We need the front one of two concentric level knobs on a cassette deck, 10,000 a year. It sets the right channel; the knob behind it sets the left, and each must turn without dragging the other.

Take the rear knob's front face as datum. That knob is 29 mm in diameter and is gripped by its rim, which must stay within reach. A round 5.97 mm brass shaft comes through its middle and ends 8.3 mm in front of the datum. The shaft turns 300 degrees. The user reads the setting against ticks on the panel, 18.5 to 20 mm from the axis. Indoor use, handled daily. The knob must come off for service.

The knob has to grip a plain round shaft, leave the rear rim free and show its position. I turn it from 6061-T6 bar; turning needs no mould and gives a true rim.

At 26 mm diameter it leaves 1.5 mm of the rear knob showing all round. It is 11.5 mm long. The 6 mm bore is blind, 8.5 mm deep: with the knob set 0.5 mm off the rear one, the shaft enters 7.8 mm and doesn't touch the bottom, and 3 mm of metal closes the front.

As the shaft has no flat, an M3 set screw holds the knob, in a radial hole 4 mm from the back. A 6 mm screw sits 4 mm below the rim, away from the fingers. Both rims have 0.5 mm chamfers. An index groove, 0.8 mm wide and 0.4 mm deep, runs over the outer part of the front to the edge, where it points at the ticks.

CAD program (CadQuery, mm):

```python
"""Front knob. z = 0 is its back, 0.5 mm in front of the datum; z points toward the user."""

import cadquery as cq

FRONT_KNOB = (26, 11.5, 6)
CHAMFER = 0.5
FRONT_BORE, MARK_W, MARK_DEEP, MARK_FROM = 8.5, 0.8, 0.4, 9
FRONT_GRUB = 4


def level_knob(d, length, bore, deep, grub):
    knob = (
        cq.Workplane("XY")
        .circle(d / 2)
        .extrude(length)
        .edges("%CIRCLE")
        .chamfer(CHAMFER)
        .faces("<Z")
        .workplane()
        .hole(bore, deep)
    )
    set_screw = (
        cq.Workplane("XZ", origin=(0, -d / 2, grub)).circle(3 / 2).extrude(-d / 2)
    )  # M3 set screw
    mark = (
        cq.Workplane("XY", origin=(0, MARK_FROM + 5, length))
        .slot2D(10 + MARK_W, MARK_W, 90)
        .extrude(-MARK_DEEP)
    )  # index mark
    return knob.cut(set_screw).cut(mark)


result = level_knob(*FRONT_KNOB, FRONT_BORE, FRONT_GRUB)
```
